- Closes one side of a machine cabinet; the same piece must serve left and right.
- Datum: floor, and the front face of the front uprights; distances run backward.
- The uprights are 60 mm deep, at 0 to 60 and 700 to 760 mm, with 5 mm corner radii. The lowest rail starts 116 mm high.
- It must rise level with a machine deck at 808 mm and hold the sealant along its edge.
- It closes the end of a front apron, which stands 25 mm proud from 682 to 788 mm, then slopes back at 55 degrees from the vertical, up to deck level.
- A 120 mm fan or filter: centre 190 mm back, 400 mm high, 115 mm air bore, M4 screws on a 105 mm square.
- A key must reach a door bolt 15 mm back, 545 mm high, past a 10 mm rim.
- Drips and chips outside; no structural load.
- Yearly need: 400.

The panel only encloses, so 1.5 mm DC01 is enough, welded to the uprights. It stays flat: without a bend it has no hand, and one piece fits both sides.

The vertical edges stop 5 mm inside the uprights' faces, where the tubes' corner radii end and the sheet lies on flat steel. The top reaches 808 mm, level with the deck. A nose at the front follows the apron's profile, 25 mm forward and then sloping back, so the apron needs no end cap.

The laser cuts the 115 mm air bore, four 4.5 mm screw holes and a 12 mm hole for the key, which clears the 10 mm rim. On the right-hand side that last hole merely faces an upright.

The part in CadQuery (millimetres):

```python
"""Side panel. Its nose closes the apron's end.
Drawn lying flat: x runs backward from the uprights' front face, y upward from the lowest rail's underside, 116 mm above the floor."""

import math
import cadquery as cq

SHEET = 1.5
BEND = 2 * SHEET
CLEAR = {3: 3.4, 4: 4.5, 5: 5.5, 6: 6.6, 8: 9, 10: 11, 12: 13.5}  # ISO 273, medium
CABINET_D = 760
TUBE_R = 5
LOW_RAIL_Z = 116
DOOR_BOLT_Y = 15
DOOR_BOLT_Z = 545
DOOR_BOLT_WAY = 12
APRON_Z, APRON_OUT, APRON_KNEE, APRON_BEVEL = 682, 25, 788, 55
FAN_Y = 190
FAN_Z = 400
FAN_PITCH = 105
FAN_BORE = 115
DECK_Z = 808

BEVEL_Y = (DECK_Z - APRON_KNEE) * math.tan(math.radians(APRON_BEVEL)) - APRON_OUT

shape = [
    (TUBE_R, LOW_RAIL_Z),
    (CABINET_D - TUBE_R, LOW_RAIL_Z),
    (CABINET_D - TUBE_R, DECK_Z),
    (BEVEL_Y, DECK_Z),
    (-APRON_OUT, APRON_KNEE),
    (-APRON_OUT, APRON_Z),
    (TUBE_R, APRON_Z),
]
panel = cq.Workplane("XY").polyline([(y, z - LOW_RAIL_Z) for y, z in shape]).close().extrude(SHEET)
panel = panel.edges("|Z").edges(">X and >Y").fillet(2)
panel = panel.edges("|Z").edges("<X").fillet(BEND)

panel = (
    panel.faces(">Z")
    .workplane(origin=(0, 0, 0))
    .pushPoints([(DOOR_BOLT_Y, DOOR_BOLT_Z - LOW_RAIL_Z)])
    .hole(DOOR_BOLT_WAY)
    .center(FAN_Y, FAN_Z - LOW_RAIL_Z)
    .hole(FAN_BORE)
    .rarray(FAN_PITCH, FAN_PITCH, 2, 2)
    .hole(CLEAR[4])
)

result = panel
```
